In a robot joint this part passes the gear's torque to the next link: 204 N m at peak, with bending as large. 3,000 a year. Heights start at its seat in that link.

- Next link: a 104 H7 sleeve, 13 mm deep, with sixteen M4 countersunk holes at 4.9 mm, evenly spaced from 11.25°. Its floor has a 3.2 mm clocking hole at 48.75 mm radius, 0°. A 1 mm O-ring lies in the corner.
- Gear: an output ring 85 mm across, its face at 11 mm. Sixteen M4 screws pass it on a 77 mm circle from 0°; their threads start at 23 mm.
- A rubber lip, 101 mm free diameter, seals against this part between 13.5 and 18 mm, inside a 110 mm bore.
- The motor shaft, 22 mm across, ends at 7.5 mm and needs a 22x28x4 seal against grease.
- A wire tube with a 17 mm end is pressed in on the axis.
- Joints are reopened for service.

Two rings of sixteen screws share one disc, and both matter at 204 N m: each gear screw has to pass 204 / (16 × 0.0385) = 330 N by friction. The radial threads are cut in the part itself and are used again at each service, so it is 7075-T6, which is much stronger than 6061. It is turned from bar, drilled and anodised.

The rim is 103.98 mm across and 13 mm high. Its threads lie at 5 mm, 0.1 mm above the sleeve's holes, so the screw cones pull it onto its seat. They sit midway between the gear screws, whose heads are sunk 4.5 mm; the drill points end at 43 mm radius, and the counterbores reach out to 42.25 mm.

An 85 mm recess centres the gear ring. Behind it a 28 mm pocket takes the shaft seal, and 7 mm of metal hold the wire tube. The collar for the rubber lip is 102 mm across, with a 30° lead-in so that the lip is not folded back.

The part in CadQuery (millimetres):

```python
"""Large output flange. The origin is the joint's: the seat, from which the brief counts heights, lies at z = -76.5, with the gear above it."""

import math
import cadquery as cq

SEAM_SLIP = 0.02  # a turned plug in its sleeve: so close that the screws draw the sleeve onto it
LEAD_IN = 0.5
PITCH = 0.7  # M4
CLEARANCE = 4.5  # ISO 273
COUNTERBORE = 7.5
SUNK_BELOW = 0.25  # a countersunk head under the round face
DRILL_POINT = 140
DOWEL_D = 3
DOWEL_IN = 5
DOWEL_PRESS = 0.02
SEAM_GAP = 0.5
SLIDE_RING_WALL = 1.6
SEAM_CHAMFER = 1.35  # an O-ring in the corner of each sleeve
SEAL_RAMP = 30
FLOOR_WIDTH = 6.5  # the ledge on which an output flange seats
TUBE_STEP = 1

joint_r = 58
front = 63  # origin to the turning seam
neck = 13  # depth of the sleeve that takes the output flange
sleeve_r = 52
sunk = 2  # the circular spline's face, below the sleeve's end
seal_width = 4.5  # width of the joint seal, and height of the collar on which it runs
seam_d, seam_length, seam_count = 4, 10, 16
gear_r = 55
spline_r = 42.5
spline_d, spline_count, spline_screw_r = 4, 16, 38.5
tip_seal = (22, 28, 4)  # shaft, outside, width
tube_d = 18

neck_r = joint_r - SLIDE_RING_WALL
collar_r = min(sleeve_r - 1, gear_r - 3)
dowel_r = sleeve_r - FLOOR_WIDTH / 2
seam_screw_z = seam_d + 1
z_sleeve = -front - SEAM_GAP
z_flange = z_sleeve - neck
z_spline = z_sleeve - sunk


def blind_hole(d, depth, drill_d, drill_depth):
    """A cutter for a tapped or reamed hole, which goes up from the origin."""
    point = drill_d / 2 / math.tan(math.radians(DRILL_POINT / 2))
    return (
        cq.Workplane("XZ")
        .polyline([
            (0, 0),
            (d / 2, 0),
            (d / 2, depth),
            (drill_d / 2, depth),
            (drill_d / 2, drill_depth),
            (0, drill_depth + point),
        ])
        .close()
        .revolve(360, (0, 0), (0, 1))
    )


rear, ramp = z_sleeve + seal_width, seal_width / 2
r, bore, seal = sleeve_r - SEAM_SLIP / 2, (tube_d - TUBE_STEP) / 2, tip_seal[1] / 2
floor, nose = z_spline - tip_seal[2], collar_r - ramp * math.tan(math.radians(SEAL_RAMP))

flange = (
    cq.Workplane("XZ")
    .polyline([
        (bore, z_flange),
        (r - SEAM_CHAMFER, z_flange),
        (r, z_flange + SEAM_CHAMFER),
        (r, z_sleeve),
        (collar_r, z_sleeve),
        (collar_r, rear - ramp),
        (nose, rear),
        (spline_r + LEAD_IN, rear),
        (spline_r, rear - LEAD_IN),
        (spline_r, z_spline),
        (seal + LEAD_IN, z_spline),
        (seal, z_spline - LEAD_IN),
        (seal, floor),
        (bore, floor),
    ])
    .close()
    .revolve(360, (0, 0), (0, 1))
)

# counterbored holes for the circular spline's screws
flange = (
    flange.cut(
        cq.Workplane("XY", origin=(0, 0, z_flange))
        .polarArray(spline_screw_r, 0, 360, spline_count)
        .circle(CLEARANCE / 2)
        .extrude(z_spline - z_flange)
    )
    .cut(
        cq.Workplane("XY", origin=(0, 0, z_flange))
        .polarArray(spline_screw_r, 0, 360, spline_count)
        .circle(COUNTERBORE / 2)
        .extrude(spline_d + 0.5)
    )
)

# tapped holes round what goes into a sleeve
screw_depth = seam_length - (neck_r - sleeve_r) + SUNK_BELOW + 1.5 * PITCH + 0.1
plug_screw = (
    blind_hole(seam_d, screw_depth, seam_d - PITCH, screw_depth + 2 * PITCH)
    .rotate((0, 0, 0), (0, 1, 0), -90)
    .translate((sleeve_r, 0, z_flange + seam_screw_z))
)
for k in range(seam_count):
    flange = flange.cut(plug_screw.rotate((0, 0, 0), (0, 0, 1), (k + 0.5) * 360 / seam_count))

# reamed hole for the dowel
ream_d = DOWEL_D - DOWEL_PRESS
plug_dowel = blind_hole(ream_d, DOWEL_IN, ream_d - 0.2, DOWEL_IN + 0.8)
flange = flange.cut(plug_dowel.translate((dowel_r, 0, z_flange)))

result = flange
```
